A patient's forearm rest stands on a 25.4 mm round post that is raised by 100 mm in steps. I need the socket that this post slides in.

Heights are from the floor. The post's lower end stands at 852 in the lowest setting and at 952 in the highest. It runs in two bought plastic guides: 27.75 outside, 16 deep, with a 1.5 flange of 31.75 that rests on the socket's end. A boss, 16 across, holds the sprung pin that sets the height. It points at the patient at 1,078 and must not touch the post. The housing holds the socket at 1,000 and 971. In the lowest setting the rest's underside comes down to 1,125.

Worst load: 500 N on a hand grip 70 mm ahead of the post. There are two in each machine, 500 a year.

Stock tube of 31.75 with a 2 mm wall has the 27.75 bore that the guides press into, and ends as wide as their flanges. So the part is a sawn length of S235 with one hole.

The neighbours set its two ends. The upper guide must stop above the boss, whose hole reaches up to 1,086. With the top at 1,104, the guide ends at 1,088. Below, the raised post must still be guided. With the socket's end at 950, the lower guide reaches up to 966, and the post's end at 952 leaves 14 mm of it engaged.

That makes 154 long, with 138 between the guides' middles. The grip's 35 N m then becomes about 250 N on each, which is little for plastic.

The 16 mm hole goes through one wall only, and the boss is set in it short of the bore.

The part in CadQuery (millimetres):

```python
"""Guide socket. Its lower end, 950 above the floor, lies at Z = 0; +X points at the patient."""

import cadquery as cq

FRAME_WALL = 2
KNOB_BOSS_D = 16
SOCKET_TUBE_D, SOCKET_TUBE_TOP, STEM_KNOB_Z = 31.75, 1104, 1078
SOCKET_LOWS = (968, 950)

low = SOCKET_LOWS[1]

tube = (
    cq.Workplane("XY")
    .circle(SOCKET_TUBE_D / 2)
    .circle(SOCKET_TUBE_D / 2 - FRAME_WALL)
    .extrude(SOCKET_TUBE_TOP - low)
)

knob_bore = (
    cq.Workplane("YZ", origin=(SOCKET_TUBE_D / 2 + 1, 0, STEM_KNOB_Z - low))
    .circle(KNOB_BOSS_D / 2)
    .extrude(-(FRAME_WALL + 4 + 1))
)

result = tube.cut(knob_bore)
```
